This lever holds a plug-in transceiver in its cage and lets go when the handle opens. Positions in mm from the stop plane, the centre line and the belly.
- Cage tab: needs a catch 0.65 high within 2.65 x 2.6, starting 2.5 behind the stop. It pulls rearward with 90 N, about 0.15 above the belly. Released, the catch lies under the belly.
- The belly is sheet 0.15 thick. The catch rises through its window, 2.35 to 5.25 behind the stop, 3.0 wide and narrowing to 1.1 from 3.4 on.
- Pivot: two claws, 5.1 to 6.85 off centre, open to the front and 1.3 high inside; axis 1.5 ahead, 0.4 below. Between the claws, from 2.0 to 5.1 off centre, a wall 0.87 ahead backs the rods.
- Handle axle Ø0.9, 5.3 ahead, 0.55 below; its middle 3.5 is a crank that lies 1.0 ahead of the axle when shut, and rises by 1.0. Behind the axle stands a stop block 2.7 wide, 4.85 to 3.3 ahead and 0.8 above the belly.
- Keeper rib, 4.8 to 4.0 ahead, top 0.05 above the belly, between two lugs 6.4 apart.
- A leaf spring presses down 4.4 ahead, 1.0 above the belly.
- A plug may fill one side, up to 1.65 below the belly.
- 200,000 a year, assembled without fasteners.

The handle lifts the front by 1.0 at 3.8 from the pivot, so the lever rocks 15° and the hook ends about 0.4 below the belly.

The shape is too dense for sheet. It is die cast in zinc and nickel plated, with the parting through the Ø1.2 rods and a slide for the hook's face. That face leans forward by 12°, so the 90 N passes 0.33 from the pivot on the side that lifts the hook. The hook's rear ramp is 24°, to slip under the tab.

Over the plug the arm is a thin web; on the free side it has a keel down to 2.4 below the belly. Its smallest section, 3.8 mm², carries 24 MPa of mean tension, plus bending. The pull goes from the heel and rods into the wall behind them; on the claws alone it would bend the rods at the plate's edge with over 400 MPa, and break them.

The claws are open, so a tooth behind the keeper rib holds the rods in. At full stroke it still overlaps the rib by about 0.25; it passes over only when the lever is tilted by 22° for assembly. A bead gives the spring its line of contact.

CAD program (CadQuery, mm):

```python
"""Latch lever, drawn belly up: x runs rearward from the stop, the belly is at z = 11.2 and the plug on the -y side.
The result is then moved, so that its origin lies on the pivot's axis."""

from math import radians, tan
import cadquery as cq

BELLY = 11.2
HOOK_X, HOOK_L, HOOK_W, HOOK_TIP, HOOK_H, HOOK_LAND = 2.55, 2.6, 2.6, 0.6, 0.65, 0.6
SHEET = 0.15
CEILING = BELLY - SHEET
TONGUE_Z = 12.2
NOSE_X = -7.4
NOSE_TOP = 10.2
EDGE_R = 0.25
CLAW_X = -1.7
PLAY = 0.1
RUN = 0.15
DRAFT = 2
WIRE = 0.9
AXLE_X, AXLE_Z = -5.3, NOSE_TOP + WIRE / 2
THROW = 1.0
STOP_W = 2.7
STOP_END = -3.3
ROD_D, ROD_L, GUSSET_Y, GUSSET_T = 1.2, 12.0, 5.0, 1.0
PIVOT_X, PIVOT_Z = -1.5, NOSE_TOP + ROD_D / 2
LEVER_W, LEVER_TOP, LEVER_LIP, SLIDE_IN = 5.8, 12.1, 10.5, PIVOT_X + ROD_D / 2 - CLAW_X + 0.05
BEAD_X = -4.4  # behind the crank, so that the leaf spring also keeps the rods down
ARM_W = 3.8
ARM_END = HOOK_X + HOOK_L
WEB_Z = 10.7
KEEL_Z = 8.8
HOOK_RAKE = 12
TOOTH_X = -3.86
KEEPER_TOP = 11.25
TILT = 22


def both(half):
    """Half an outline, and its mirror image across the centre line."""
    return half + [(x, -y) for x, y in reversed(half)]


def across(corners, y0, y1):
    """Extrudes a side outline (x, z) from y0 to y1."""
    return cq.Workplane("XZ", origin=(0, y1, 0)).polyline(corners).close().extrude(y1 - y0)


def hook_rake(y0, y1):
    """The room ahead of the hook's holding face."""
    top, foot = BELLY + HOOK_H, CEILING - RUN
    return across([(HOOK_X - 1, foot), (HOOK_X + (top - foot) * tan(radians(HOOK_RAKE)), foot), (HOOK_X, top), (HOOK_X - 1, top)], y0, y1)


cam, arm_top, heel = AXLE_Z + WIRE / 2, CEILING - RUN, PIVOT_X + ROD_D / 2
lip, under, groove = AXLE_X - THROW - WIRE / 2 - PLAY / 2, NOSE_TOP + RUN, KEEPER_TOP + PLAY

# Plate: lip, cam face, the groove and tooth at the keeper, heel, a bead for the leaf spring, and a window over the stop block
plate = (
    across([(NOSE_X, LEVER_LIP), (lip - PLAY / 2, LEVER_LIP), (lip, cam), (AXLE_X + 0.25, cam), (AXLE_X + 0.45, groove), (TOOTH_X - PLAY / 2, groove), (TOOTH_X, under),
            (TOOTH_X + SLIDE_IN, under + SLIDE_IN * tan(radians(TILT))), (PIVOT_X, under), (heel, PIVOT_Z), (heel - 0.2, arm_top + 0.5), (PIVOT_X - 0.3, LEVER_TOP),
            (BEAD_X + 0.3, LEVER_TOP), (BEAD_X + 0.1, TONGUE_Z), (BEAD_X - 0.1, TONGUE_Z), (BEAD_X - 0.3, LEVER_TOP), (NOSE_X, LEVER_TOP - 0.3)], -LEVER_W / 2, LEVER_W / 2)
    .edges("|Y and <X").fillet(EDGE_R)
    .edges("|Y").edges(cq.selectors.NearestToPointSelector((PIVOT_X - 0.3, 0, LEVER_TOP))).fillet(0.5)
)

# The window widens toward the top
x0, x1, y1 = AXLE_X + 0.25, STOP_END + SLIDE_IN, STOP_W / 2 + RUN
z0, z1 = NOSE_TOP - 0.2, LEVER_TOP + 1
flare = (z1 - z0) * tan(radians(DRAFT))
window = (
    across([(x0, z0), (x1, z0), (x1 + flare, z1), (x0 - flare, z1)], -LEVER_W / 2, LEVER_W / 2)
    .intersect(
        cq.Workplane("YZ", origin=(NOSE_X, 0, 0))
        .polyline([(-y1, z0), (y1, z0), (y1 + flare, z1), (-y1 - flare, z1)]).close()
        .extrude(-NOSE_X)
    )
    .edges("not #Z").fillet(0.2)
)

# Arm: a web that clears a fitted plug when released, and a keel on the side without a plug
top = [(ARM_END, arm_top), (heel + 0.5, arm_top), (PIVOT_X, arm_top + 0.7), (PIVOT_X, under)]
web = across([*top, (heel + 1, WEB_Z - 0.7), (HOOK_X, WEB_Z - PLAY), (HOOK_X + HOOK_LAND, WEB_Z), (ARM_END, WEB_Z - 0.4)], -ARM_W / 2, 0)
keel = across([*top, (heel + 2, KEEL_Z), (HOOK_X, KEEL_Z), (ARM_END, WEB_Z - 0.4)], 0, ARM_W / 2)
arm = web.union(keel).intersect(
    cq.Workplane("XY")
    .polyline(both([(PIVOT_X, ARM_W / 2), (HOOK_X, ARM_W / 2), (ARM_END, HOOK_TIP)])).close()
    .extrude(LEVER_TOP)
)

# Pivot rods with their gussets
rods = cq.Workplane("XZ", origin=(PIVOT_X, ROD_L / 2, PIVOT_Z)).circle(ROD_D / 2).extrude(ROD_L)
gussets = (
    cq.Workplane("YZ", origin=(PIVOT_X - GUSSET_T / 2, 0, 0))
    .polyline([(-GUSSET_Y, PIVOT_Z), (GUSSET_Y, PIVOT_Z), (GUSSET_Y, PIVOT_Z + 0.45), (LEVER_W / 2, LEVER_TOP - 0.5), (-LEVER_W / 2, LEVER_TOP - 0.5), (-GUSSET_Y, PIVOT_Z + 0.45)])
    .close()
    .extrude(GUSSET_T)
)

# SFP latch hook: raked holding face, ramp to the rear
hook = (
    cq.Workplane("XY", origin=(0, 0, arm_top))
    .polyline(both([(HOOK_X, HOOK_W / 2), (HOOK_X + HOOK_LAND, HOOK_W / 2), (ARM_END, HOOK_TIP / 2)])).close()
    .extrude(BELLY + HOOK_H - arm_top)
    .edges("|Z").edges(">>X[1]").fillet(0.5)
    .edges("|Z and <X").fillet(EDGE_R)
    .cut(across([(HOOK_X + HOOK_LAND, BELLY + HOOK_H), (ARM_END, arm_top + PLAY / 2), (ARM_END, BELLY + HOOK_H)], -HOOK_W, HOOK_W))
    .cut(hook_rake(-HOOK_W, HOOK_W))
)

lever = plate.cut(window).union(arm).union(rods).union(gussets).union(hook)

result = lever.translate((-PIVOT_X, 0, -PIVOT_Z))
```
